- Purpose: ties a sliding hub to a strut of an umbrella frame and pulls the strut open.
- One end turns on a 1.0 mm wire, in a hub slot 1.4 mm wide.
- The other turns on a 1.2 mm rivet inside a channel that is 1.4 mm wide inside, with 2.0 mm from the rivet's axis to the channel's web.
- Distance between the two pivots: 75.6 mm, both axes parallel.
- Load: pull only, up to 25 N, held for months when the umbrella is stored.
- Often wet. Sixteen per umbrella, 3.2 million a year.

A part that only pulls, in a gap of 1.4 mm, can be plain wire. I use mild steel of 1.2 mm with an eye curled at each end, formed straight from the coil and coated. This leaves 0.2 mm of side play for coat and movement.

Both eyes are 1.3 mm inside and so fit the rivet as well as the thinner wire. Outside they measure 3.7 mm, which leaves 0.15 mm to the channel's web. Each wraps 280°. The gap left beside the straight is about 0.3 mm, too narrow for either pivot to slip out.

The straight runs tangent to the eyes, 1.25 mm beside the line of pull. So 25 N bends it with 31 N mm: 184 MPa, plus 22 MPa of plain tension. The total of 206 MPa is under the wire's yield of 235, with little to spare.

That holds for the straight only. Where the eye begins, the same moment meets a curve of just 1.25 mm radius, which raises the bending on its inside about 1.58 times, to 290 MPa, and the total to 312. So the skin there yields a little at the first full pull. The eye does not open, since the whole section yields only at 1.2³ / 6 × 235 = 68 N mm, over twice the 31 that act.

CAD program (OpenSCAD, mm):

```openscad
// Link.

$fn = 96;

NOTCH_Z = 747;
NOTCH_R = 12;
UPPER_Z = 680;
UPPER_R = 10.5;
LOWER_Z = 636;
LOWER_R = 14;
EYE_D = 1.3;
RIB_SLOPE = -10;
RIB_LEGS = [[87, 580, -15], [10, 400, -24], [2, 800, -9], [31, 0, 0]];  // straight, then radius and angle of the bend
CLIP_DROP = 4.5;
LINK_AT = 65;
LINK_D = 1.2;
LINK_WRAP = 280;
eps = 0.01;

function polar(length, angle) = length * [cos(angle), sin(angle)];

function slope(a, b) = atan2(b.y - a.y, b.x - a.x);

// Start, end and heading of each straight of a bent wire or strip; legs are [straight, radius, angle].
function course(legs, start, heading, i = 0) =
    i == len(legs) ? [] :
    let (
        feed = legs[i][0],
        radius = legs[i][1],
        angle = legs[i][2],
        end = start + polar(feed, heading),
        next = end + polar(2 * radius * sin(abs(angle) / 2), heading + angle / 2)
    )
    concat([[start, end, heading]], course(legs, next, heading + angle, i + 1));

NOTCH = [NOTCH_R, NOTCH_Z];
UPPER = [UPPER_R, UPPER_Z];
LOWER = [LOWER_R, LOWER_Z];
RIB_RUN = course(RIB_LEGS, NOTCH, RIB_SLOPE);
CLIP = (RIB_RUN[1][0] + RIB_RUN[1][1]) * 0.5;
CLIP_SLOPE = RIB_RUN[1][2];
JOINT = CLIP + polar(CLIP_DROP, CLIP_SLOPE - 90);
STRETCHER_SLOPE = slope(UPPER, JOINT);
KNEE = UPPER + polar(LINK_AT, STRETCHER_SLOPE);
LINK_L = norm(KNEE - LOWER);
EYE_R = (EYE_D + LINK_D) / 2;

module eye(from) {
    rotate(from)
        rotate_extrude(angle = LINK_WRAP)
            translate([EYE_R, 0])
                circle(d = LINK_D);
}

module link() {
    rotate([90, 0, 0])
        union() {
            eye(-90 - LINK_WRAP);

            translate([-eps, -EYE_R, 0])
                rotate([0, 90, 0])
                    cylinder(d = LINK_D, h = LINK_L + 2 * eps);

            translate([LINK_L, 0, 0])
                eye(-90);
        }
}

link();
```
